Current has to reach a brush that wears down, and the same piece should press the brush on. Dimensions are from the rotor axis, looking along it.

The fixed terminal is a flat brass plate, 6 mm wide and 5 mm along the axis. Its inner face is 14.25 mm above the axis. The brush sits a quarter turn away, at axis height. It is 3 mm wide and 4 mm along the axis, with its shoulder 8 mm from the axis. Behind the shoulder is a tail 2.2 mm wide, 2.5 mm along the axis and 1.7 mm long. The commutator is 8 mm in diameter and the can's bore is 33.8 mm.

The brush may lose 2.5 mm, and should still be pressed with 0.15 N. Current is 0.63 A, or 3.6 A at stall. Two per motor make 100,000 a year.

Phosphor bronze is both spring and conductor, so one strip replaces a coil spring and a flexible lead. The strip is 4.4 × 0.2 mm. At stall its full width carries 3.6 / 0.88 = 4 A/mm².

It leaves the terminal sideways, turns down through a 1 mm bend and runs past the brush. About 5 mm of free strip before the bend and 14 mm after it give 0.17 N/mm. Wear of 2.5 mm costs 0.43 N, so the arm is bent past its seat to start near 0.6 N. Before fitting it stands 0.6 / 0.17 = 3.5 mm nearer the axis at the brush than the program draws it.

Two jaws, 2.2 mm wide, are turned up from the strip and stand 2.14 mm apart. They grip the 2.2 mm tail without solder or glue. The window they leave is 2.6 mm along the axis, so the brush's 4 mm shoulder rests on the strip at both sides.

Presses pierce and cut it from strip of its own width, with little scrap.

CAD program (build123d, mm):

```python
"""Brush leaf, drawn as fitted, with a new brush. Runs from the terminal on +y to the brush on -x.

The free arm is bent further, toward the axis, by 3.5 mm at the brush.
"""

from build123d import *

TAB_R = 14.5
TAB_T = 0.5
TAB_HEAD_W = 6
LEAF_T, LEAF_W, LEAF_X, LEAF_BEND, LEAF_TIP = 0.2, 4.4, 8, 1, 3
JAW_W, JAW_H, JAW_BEND, JAW_PRESS, JAW_RELIEF = 2.2, 1.4, 0.4, 0.06, 0.2  # two sprung jaws of the leaf grip the brush's tail
BRUSH_TAIL_W = 2.2


def outline(corners, plane=Plane.XZ):
    """A closed sketch through corners (u, v) or (u, v, corner radius)."""
    with BuildSketch(plane) as sketch:
        Polygon(*[corner[:2] for corner in corners], align=None)
        for u, v, radius in [corner for corner in corners if len(corner) == 3]:
            fillet(sketch.vertices().sort_by_distance((u, v, 0))[0], radius)
    return sketch.sketch


top, root = TAB_R - TAB_T / 2, TAB_HEAD_W / 2
section = outline([(root, top), (-LEAF_X - LEAF_T, top, LEAF_BEND + LEAF_T), (-LEAF_X - LEAF_T, -LEAF_TIP),
                   (-LEAF_X, -LEAF_TIP), (-LEAF_X, top - LEAF_T, LEAF_BEND), (root, top - LEAF_T)], Plane.XY)
grip = (BRUSH_TAIL_W - JAW_PRESS) / 2
window = grip + JAW_BEND + LEAF_T + JAW_RELIEF
jaw = [(-LEAF_X, window), (-LEAF_X, grip, JAW_BEND + LEAF_T), (-LEAF_X - JAW_H, grip), (-LEAF_X - JAW_H, grip + LEAF_T),
       (-LEAF_X - LEAF_T, grip + LEAF_T, JAW_BEND), (-LEAF_X - LEAF_T, window)]
with BuildPart() as leaf:
    extrude(section, LEAF_W / 2, both=True)
    with Locations((-LEAF_X, 0)):
        Box(1, 2 * window, JAW_W + 2 * JAW_RELIEF, mode=Mode.SUBTRACT)
    for side in (1, -1):
        extrude(outline([(x, side * y, *radius) for x, y, *radius in jaw], Plane.XY), JAW_W / 2, both=True)

result = leaf.part
```
